The tool side of a robot's flange joint: it bolts under the spindle and holds a suction-cup stem.

Datum is the joint face, z up.

- Above: flange ISO 9409-1-50-4-M6, 63 mm across. Recess 31.5 mm, 7 mm deep; four M6 threads on a 50 mm circle; one 6 mm dowel standing out on the same circle.
- Below: a stem with an M14 × 1.5 thread 15 mm long and a 32 mm shoulder, which seats at z = -12. An O-ring of 11 × 2 mm lies in the 3 mm relief next to the shoulder, on an 11.6 mm root.
- Air passes through the middle, at 0.6 bar of vacuum or as a blow-off pulse. No leaks to the outside.
- Loads: 85 N down, 40 N sideways at 114 mm below the face.
- The spindle turns freely, so fitters need a way to hold it.

60 a year.

Nearly every feature is round, so I turn the plate from 6061-T6 bar: 66 mm across and 12 mm thick, light and ample for these loads.

A pilot of 31.46 mm, 6.5 mm high, centres it in the flange's recess. The pilot has a groove for a 29 × 1.5 mm O-ring; the 1.2 mm gap left for the cord squeezes it by a fifth.

The M14 thread runs up through the pilot, so all 15 mm of the stem's thread engage in a thin plate. At the bottom it opens to 14.8 mm for 3 mm. The stem's O-ring seals there with 1.6 mm for its 2 mm cord.

Four 6.6 mm holes pass the M6 screws. The dowel's hole is 6.1 mm, because the pilot already centres and the dowel only sets the angle. A 6 mm hole in the rim, 8 mm deep, takes a pin spanner that holds the spindle.

The part in FreeCAD (millimetres):

```python
"""Tool plate."""

import math
import FreeCAD as App
import Part
from FreeCAD import Vector

LEAD_IN = 0.5
PILOT_PLAY = 0.04  # comes off the spigot
CLEAR = {3: 3.4, 4: 4.5, 5: 5.5, 6: 6.6, 8: 9, 12: 13.5, 16: 17.5}
FLANGE_PCD = 50
FLANGE_PILOT = 31.5
TOOL_D = 66
TOOL_T = 12
TOOL_PILOT_H = 6.5
TOOL_GROOVE = (29.1, 2)
TOOL_DOWEL_HOLE = 6.1  # the pilot centres the tool and the dowel only clocks it
TOMMY_D, TOMMY_DEEP = 6, 8  # a pin spanner holds the spindle here while stem or screws are turned
STEM_THREAD = 14
STEM_RELIEF = (11.6, 3)
STEM_SEAT = 14.8


def polar(r, angle):
    return r * math.cos(math.radians(angle)), r * math.sin(math.radians(angle))


def circle_of(pcd, count, start=0):
    return [polar(pcd / 2, start + 360 * k / count) for k in range(count)]


def chamfered(corners):
    """Corners (diameter, z) of a round piece's outline; a third number chamfers that corner."""
    out = []
    for k, (d, z, *size) in enumerate(corners):
        for other in (corners[k - 1], corners[(k + 1) % len(corners)]) if size else ():
            share = size[0] / math.hypot((other[0] - d) / 2, other[1] - z)
            out.append((d + (other[0] - d) * share, z + (other[1] - z) * share))
        out += [] if size else [(d, z)]
    return out


def half_section(corners):
    points = [Vector(d / 2, 0, z) for d, z in chamfered(corners)]
    return Part.Face(Part.makePolygon(points + points[:1]))


def drill_point(d):
    return d / 2 / math.tan(math.radians(70))


FLANGE_HOLES, FLANGE_DOWEL_AT = circle_of(FLANGE_PCD, 4, 45), (FLANGE_PCD / 2, 0)
TOOL_GROOVE_Z = TOOL_PILOT_H / 2
TOOL_OUTSIDE = [(TOOL_D, -TOOL_T, 1), (TOOL_D, 0, 1), (FLANGE_PILOT - PILOT_PLAY, 0), (FLANGE_PILOT - PILOT_PLAY, TOOL_PILOT_H, LEAD_IN)]
STEM_SEAT_Z = STEM_RELIEF[1] - TOOL_T
TOOL_INSIDE = [(STEM_THREAD, TOOL_PILOT_H), (STEM_THREAD, STEM_SEAT_Z), (STEM_SEAT, STEM_SEAT_Z), (STEM_SEAT, -TOOL_T, LEAD_IN)]  # tapped M14 x 1.5

plate = half_section(TOOL_OUTSIDE + TOOL_INSIDE).revolve(Vector(0, 0, 0), Vector(0, 0, 1), 360)

# for the O-ring
groove_base = Vector(0, 0, TOOL_GROOVE_Z - TOOL_GROOVE[1] / 2)
groove = Part.makeCylinder(FLANGE_PILOT, TOOL_GROOVE[1], groove_base)
groove = groove.cut(Part.makeCylinder(TOOL_GROOVE[0] / 2, TOOL_GROOVE[1], groove_base))
plate = plate.cut(groove)

for x, y in FLANGE_HOLES:
    plate = plate.cut(Part.makeCylinder(CLEAR[6] / 2, TOOL_T + 2, Vector(x, y, -TOOL_T - 1)))
x, y = FLANGE_DOWEL_AT
plate = plate.cut(Part.makeCylinder(TOOL_DOWEL_HOLE / 2, TOOL_T + 2, Vector(x, y, -TOOL_T - 1)))

inward = Vector(0, -1, 0)
tommy = Part.makeCylinder(TOMMY_D / 2, TOMMY_DEEP + 1, Vector(0, TOOL_D / 2 + 1, -TOOL_T / 2), inward)
tommy_point = Part.makeCone(TOMMY_D / 2, 0, drill_point(TOMMY_D), Vector(0, TOOL_D / 2 - TOMMY_DEEP, -TOOL_T / 2), inward)
plate = plate.cut(tommy.fuse(tommy_point))

result = plate
Part.show(result)
```
